The rear foot of a drone's skid has to support it as far back as possible, since it can tip backward while its arms are being folded. The skid is a 22 mm aluminium tube, its axis 19 mm above the ground; it runs straight and then bends upward on a 50 mm radius. At least 41 mm of straight tube is free ahead of the bend, and support is wanted at least 25 mm behind the bend's start. A hard landing puts 358 N on the foot, on stones, wet soil and pesticide residue. It must go on without tools or adhesive, and 800 are needed a year.

A plain sleeve would have to stop where the bend begins. This one runs 30 mm further, as a solid heel with a bed on top that follows the tube's curve. The tube's own bend then presses on the heel, so the rubber under it can't fold away.

The outside is 38 mm, which sets the axis 19 mm above the ground. That leaves 8 mm of rubber under the straight tube and about 16 mm at the heel's end.

The front 41 mm is a closed ring with a 21 mm bore. On a 22 mm tube it is stretched 5 %, and that grip holds it.

EPDM stands weather and water-based sprays. The curved bed can't be cut from tube, so the piece is moulded, parted on its axis with a pin for the bore. The end edges are rounded 1.5 mm.

The part in CadQuery (millimetres):

```python
"""Heel sleeve. Grips the skid along x; its heel is a bed for the skid's bend.
The origin is on the tube's axis where the bend begins, 19 above the ground; x points to the rear and z up."""

import cadquery as cq

LEG_D = 22
LEG_BEND_R = 50
FOOT_D = 38
FOOT_BORE = 21
HEEL_GRIP, HEEL_L = 41, 30  # a rear foot, before and under the bend: it ends 40 behind the centre of mass when only the front arms are folded


def heel_bed():
    r = LEG_D / 2
    return (
        cq.Workplane("YZ")
        .moveTo(-r, FOOT_D)
        .lineTo(-r, 0)
        .threePointArc((0, -r), (r, 0))
        .lineTo(r, FOOT_D)
        .close()
        .revolve(60, (0, LEG_BEND_R), (-1, LEG_BEND_R))
    )


heel = (
    cq.Workplane("YZ", origin=(-HEEL_GRIP, 0, 0))
    .circle(FOOT_D / 2)
    .extrude(HEEL_GRIP + HEEL_L)
    .edges("%CIRCLE")
    .fillet(1.5)
    .faces("<X")
    .workplane(centerOption="CenterOfMass")
    .hole(FOOT_BORE, HEEL_GRIP)
    .cut(heel_bed())
)

result = heel
```
